The battery of a farm drone is plugged in at a rear leg, and the fixed socket there needs a mount.

The socket is a plain block, 17 x 36 mm in section and 34 mm long, with its long edges rounded to 2 mm and no ears or holes. Its 34 mm length, the direction of plugging, lies level and parallel to a flat foot on the leg. That foot is 4 mm thick and 22 mm long up the leg, with a 4.5 mm hole at mid-length. The battery slides past 25 mm off the foot's face, and the hopper's top leaves 55 mm down the leg below the hole.

Crews push and pull with up to 100 N, many times a day, and the socket must not creep. Rain and dust. 1,000 a year.

With nothing on the socket to screw to, it has to be gripped. I cut a slit ring from 8 mm 6061-T6 plate by laser. The opening is 17 x 36.3 mm and the wall 3 mm, or 2.85 mm at the short ends.

One M4 screw does both jobs. It comes through the foot, passes a clear hole in the first lug, crosses a 1.5 mm slit and threads into the second lug. Tightening it holds the ring to the foot and closes it on the socket. Against 100 N, with friction of 0.2 on two faces, the grip must be 250 N, which an M4 screw gives easily.

On that one screw alone, though, the ring can swing. The 100 N acts 26 mm below it and turns the ring with 2.6 N m, while at a 250 N grip the friction at the foot holds less than 0.5 N m. So the first lug reaches 15 mm above the screw, and two teeth, 4 mm high and 4 mm thick, hook over the foot's two ends. Neither a laser in 8 mm plate nor a saw on the foot holds the fit that this takes, so the gap between the teeth is cut short and milled from the foot's side to between 22.05 and 22.1 mm, and the foot's designer is asked to have its ends milled to between 21.95 and 22 mm. Across the plate's 8 mm the teeth take the 2.6 N m with about 325 N each, and leave the socket at most 0.5 mm of swing either way. Thread lock keeps that swing from working the screw loose.

The opening's centre lies 26 mm down the leg from the screw and 11.5 mm off the foot. The ring then ends 23 mm from the face, inside the battery's 25 mm, and 47 mm below the hole. The two cross holes are drilled in a jig.

The model, in build123d:

```python
"""Plug holder."""

from build123d import *

CLEAR = {3: 3.4, 4: 4.5}
MAIN_PLUG = (17, 34, 36)  # QS12
HOLDER_T, HOLDER_WALL, HOLDER_DROP, HOLDER_LUGS, HOLDER_SLIT = 8, 3, 26, (5, 8), 1.5
HOLDER_X = HOLDER_WALL + MAIN_PLUG[0] / 2
HOLDER_REACH, HOLDER_TOOTH, HOLDER_GAP = 15, 4, 22.075  # teeth over the foot's ends; the gap is milled to 22.05 to 22.1


def bore(at, along, d, depth):
    return Solid.make_cylinder(d / 2, depth, Plane(at, z_dir=along))


def holder_outline():
    """A slit ring round the main socket. One screw along x holds it to the leg's foot and draws it shut.
    Two teeth over the foot's ends keep it from turning.
    x runs out from the foot's face, y down the leg from the screw."""
    wide, _, high = MAIN_PLUG
    with BuildSketch() as outline:
        with Locations((HOLDER_X, HOLDER_DROP)):
            RectangleRounded(wide + 2 * HOLDER_WALL, high + 2 * HOLDER_WALL, 2 + HOLDER_WALL)
        with Locations((0, -5)):
            RectangleRounded(sum(HOLDER_LUGS) + HOLDER_SLIT, HOLDER_DROP, 1, align=Align.MIN)
        with Locations((-HOLDER_TOOTH, -HOLDER_REACH)):
            RectangleRounded(HOLDER_TOOTH + HOLDER_LUGS[0], 2 * HOLDER_REACH, 1, align=Align.MIN)
        with Locations((-HOLDER_TOOTH / 2, 0)):
            Rectangle(HOLDER_TOOTH, HOLDER_GAP, mode=Mode.SUBTRACT)  # the foot lies between the teeth
        with Locations((HOLDER_X, HOLDER_DROP)):
            RectangleRounded(wide, high + 0.3, 2, mode=Mode.SUBTRACT)
        with Locations((HOLDER_LUGS[0] + HOLDER_SLIT / 2, 0)):
            Rectangle(HOLDER_SLIT, HOLDER_DROP, mode=Mode.SUBTRACT)
    return outline.sketch


with BuildPart() as holder:
    extrude(holder_outline(), HOLDER_T)
    for d, depth in ((CLEAR[4], HOLDER_LUGS[0]), (4, 2 * HOLDER_X)):
        add(bore((0, 0, HOLDER_T / 2), (1, 0, 0), d, depth), mode=Mode.SUBTRACT)

result = holder.part
```
